The right front corner post of a tall, narrow French provincial cabinet carries the door and ends as a foot in that style. Heights are from the floor, R from the case's right face, F from its front (mm).
- 60 a year; length 1,883; indoors.
- Side rails: shoulders F40; tenons 7.8 × 20, centred R11, heights 113–205, 701–813, 1,701–1,804. The upper two slide 1.2 each way. Towards the panels all three have a mitred edge, quirk 4 and bead 6, that meets the post's.
- Front rails: shoulders R38; like tenons, centred F11, heights 115–139, 1,750–1,818.
- Tenons have 6 mm holes 11 past the shoulder, 12 from their edges; the sliding rails' lower holes are slots 8.4 high.
- Loose side panels, R9.2–R15 at their edges, between rails (211–694, 820–1,695), end at F42.
- Hinge blades 2 × 36, R28, reach F20.5, centred at 299.5 and 1,552.5; 3 mm holes at F15.5, ±8, for nails 2.5 × 20. Each pulls forward with 200 N.
- Shelf pins 5 mm, 7.5 deep, F32, at 450, 770, 1,090, 1,410.

I make the post from one length of cherry, so that long grain runs down through the foot. The shaft is 40 × 38, as the rails' shoulders ask. The foot swells 12 mm outwards at the knee and narrows to about 20 mm at the ankle; both outlines are routed from two adjoining faces, then sanded.

Side and front mortises are 21 deep. They miss each other, because each row lies 11 mm behind its own face. Those for the sliding rails are 1.2 longer at each end. A beaded edge stands 10 mm beyond the shoulder and holds the panel's groove, so the panel can move unseen.

Each hinge blade bottoms in a mortise 2.1 × 36.1, drilled as a row of holes and pared square. Two nails cross it from the inner face, in 2.1 mm pilots 19.8 deep, so they hold in wood on both sides of the blade. At 200 N each nail takes 100 N in shear.

CAD program (FreeCAD, mm):

```python
"""Hinge post, lying with its right face on z = 0: x is the brief's F, y the height from the floor, and z is minus R."""

import math

import FreeCAD as App
import Part
from FreeCAD import Vector

WIDTH, HEIGHT = 340, 1900
POST_W, FRONT_POST_D, CORNER_R = 38, 40, 4
FRAME_T = 22  # rails and door
TOP_T = 16
CASE_H = HEIGHT - TOP_T
POST_H = CASE_H - 1  # the top lies on the rails, and follows them as they shrink
FOOT_H = 96
KNEE = [(0, 0), (2, 22), (-5, 52), (-12, 78), (-6, 98), (0, 122)]  # the foot's outer faces: set-back, height
CALF = [(20, 0), (23, 30), (23, 56), (27, 79)]  # its inner faces
QUIRK = 4
SIDE_BEAD = 6
TENON_T = 8
TENON_L = 20
TENON_EDGE = 12
FIT = 0.1
GLUED_W, SWELL = 75, 1.2  # a rail whose pegs lie further apart is quartersawn, and slides so far each way at its lower peg and mitres
PEG_HOLE = 5.95
PEG_IN = 11
GROOVE_W = 6
GROOVE_AT = 9
SHELF_Z = (450, 770, 1090, 1410)
PIN_D = 5
PIN_IN = 7.5
PIN_FRONT = 32
PROUD = 11
SIDE_RAILS = (  # low, high, pegs
    (FOOT_H, 211, (125, 193)),
    (694, 820, (713, 801)),
    (1695, CASE_H, (1713, 1792)),
)
FRIEZE_PEGS = (1762, 1806)
APRON_PEGS = (127,)
HINGE_X = 142
HINGE_Y = -PROUD / 2
HINGE_Z = (322, 1575)
BARREL_L = 45
BLADE_T = 2
BLADE_H = 36
BLADE_L = 26
BLADE_MORTISE_W, BLADE_MORTISE_H, BLADE_POINT = BLADE_T + FIT, BLADE_H + FIT, 0.6  # BLADE_POINT: of the drill that starts the chisel
BLADE_NAIL_AT = 21
BLADE_NAILS = (BARREL_L / 2 - 8, BARREL_L / 2 + 8)
BLADE_PILOT = 2.1
BLADE_PILOT_L = 19.8

X, Y, Z = Vector(1, 0, 0), Vector(0, 1, 0), Vector(0, 0, 1)


def slides(pegs):
    return pegs[-1] - pegs[0] > GLUED_W


def openings(rails):
    """Where an upright's mouldings begin and end; they stop short of a rail that slides, so that its mitres have room."""
    return [(high, low - SWELL * slides(pegs)) for (_, high, _), (low, _, pegs) in zip(rails, rails[1:])]


def mortise(joint, inward, pegs):
    """The room for a tenon; joint is a point on the joint at floor height, and inward points into the wood."""
    middle, width = (pegs[0] + pegs[-1]) / 2, pegs[-1] - pegs[0] + 2 * TENON_EDGE
    play = SWELL if slides(pegs) else FIT
    end = width / 2 + play
    straight = end - TENON_T / 2
    centre = joint + Y * middle
    across = inward.cross(Y) * (TENON_T / 2)
    a, b = centre - across - Y * straight, centre - across + Y * straight
    c, d = centre + across + Y * straight, centre + across - Y * straight
    outline = Part.Wire([
        Part.LineSegment(a, b).toShape(),
        Part.Arc(b, centre + Y * end, c).toShape(),
        Part.LineSegment(c, d).toShape(),
        Part.Arc(d, centre - Y * end, a).toShape(),
    ])
    return Part.Face(outline).extrude(inward * (TENON_L + 1))


def bead(length, width, radius):
    """What the quirk and bead cutters take from the edge of an opening."""
    start = Vector(-length, width, -radius)
    top = Vector(-length, width - radius, 0)
    inset = radius * (1 - math.sqrt(0.5))
    arc = Part.Arc(start, Vector(-length, width - inset, -inset), top).toShape()
    rest = Part.makePolygon([
        top,
        Vector(-length, width - radius - QUIRK / 2, -QUIRK / 2),
        Vector(-length, width - radius - QUIRK - 0.5, 0.5),
        Vector(-length, width + 1, 0.5),
        Vector(-length, width + 1, -radius),
        start,
    ])
    return Part.Face(Part.Wire([arc] + rest.Edges)).extrude(X * (2 * length))


def moulding(length, radius):
    """A beaded and grooved edge with mitred ends, standing on y = 0."""
    width = QUIRK + radius
    groove = Part.makeBox(length, width, GROOVE_W, Vector(-length / 2, 0, -GROOVE_AT - GROOVE_W))
    outline = Part.makePolygon([
        Vector(-length / 2, 0, 0),
        Vector(length / 2, 0, 0),
        Vector(length / 2 - width, width, 0),
        Vector(width - length / 2, width, 0),
        Vector(-length / 2, 0, 0),
    ])
    return Part.Face(outline).extrude(Z * -FRAME_T).cut(bead(length, width, radius)).cut(groove)


def cabriole(width):
    """One outline of a front post, from its outer face at x = 0, extruded well past the post both ways."""
    z = -2 * POST_W
    knee = Part.BSplineCurve()
    knee.interpolate(
        Points=[Vector(x, y, z) for x, y in KNEE],
        InitialTangent=Vector(0.2, 1, 0),
        FinalTangent=Vector(0, 1, 0),
    )
    straight = Part.makePolygon([
        Vector(*KNEE[-1], z),
        Vector(0, POST_H, z),
        Vector(width, POST_H, z),
        Vector(width, FOOT_H, z),
    ])
    calf = Part.BSplineCurve()
    calf.interpolate(Points=[Vector(x, y, z) for x, y in [(width, FOOT_H)] + CALF[::-1]])
    sole = Part.LineSegment(Vector(*CALF[0], z), Vector(*KNEE[0], z))
    outline = Part.Wire([knee.toShape()] + straight.Edges + [calf.toShape(), sole.toShape()])
    return Part.Face(outline).extrude(Z * (4 * POST_W))


front = cabriole(FRONT_POST_D)
side = cabriole(POST_W).rotated(Vector(0, 0, 0), Y, 90)
upright = front.common(side).removeSplitter()
corner = [e for e in upright.Edges if all(abs(v.X + v.Z) < 0.1 and v.X < PEG_IN for v in e.Vertexes)]
upright = upright.makeFillet(CORNER_R, corner)  # the outer corner

# mouldings and grooves for the side panels
for low, high in openings(SIDE_RAILS):
    upright = upright.fuse(
        moulding(high - low, SIDE_BEAD)
        .rotated(Vector(0, 0, 0), Z, -90)
        .translated(Vector(FRONT_POST_D, (low + high) / 2, 0))
    )
upright = upright.removeSplitter()

# mortises for the rails
for _, _, pegs in SIDE_RAILS:
    upright = upright.cut(mortise(Vector(FRONT_POST_D, 0, -FRAME_T / 2), -X, pegs))
for pegs in (APRON_PEGS, FRIEZE_PEGS):
    upright = upright.cut(mortise(Vector(FRAME_T / 2, 0, -POST_W), Z, pegs))

# peg holes
side_pegs = [
    Part.makeCylinder(PEG_HOLE / 2, FRAME_T + 1, Vector(FRONT_POST_D - PEG_IN, z, 0), -Z)
    for _, _, pegs in SIDE_RAILS
    for z in pegs
]
front_pegs = [
    Part.makeCylinder(PEG_HOLE / 2, FRAME_T + 1, Vector(0, z, PEG_IN - POST_W), X)
    for z in APRON_PEGS + FRIEZE_PEGS
]
upright = upright.cut(side_pegs).cut(front_pegs)

# holes for shelf pins
shelf_pins = [Part.makeCylinder(PIN_D / 2, PIN_IN + 2, Vector(PIN_FRONT, z, -POST_W)) for z in SHELF_Z]
upright = upright.cut(shelf_pins)

# the mortises that the hinges' blades fill and bottom in
for z in HINGE_Z:
    y, across = z - BARREL_L / 2, HINGE_X - WIDTH / 2
    blade = Part.makeBox(
        BLADE_L,
        BLADE_MORTISE_H,
        BLADE_MORTISE_W,
        Vector(HINGE_Y, y - BLADE_MORTISE_H / 2, across - BLADE_MORTISE_W / 2),
    )
    point = Part.makeCone(BLADE_MORTISE_W / 2, 0, BLADE_POINT, Vector(HINGE_Y + BLADE_L, y, across), X)
    upright = upright.cut(blade.fuse(point))

# pilot holes for the blades' nails
nails = [
    Part.makeCylinder(BLADE_PILOT / 2, BLADE_PILOT_L, Vector(HINGE_Y + BLADE_NAIL_AT, z - dz, -POST_W))
    for z in HINGE_Z
    for dz in BLADE_NAILS
]

result = upright.cut(nails).removeSplitter()
Part.show(result)
```
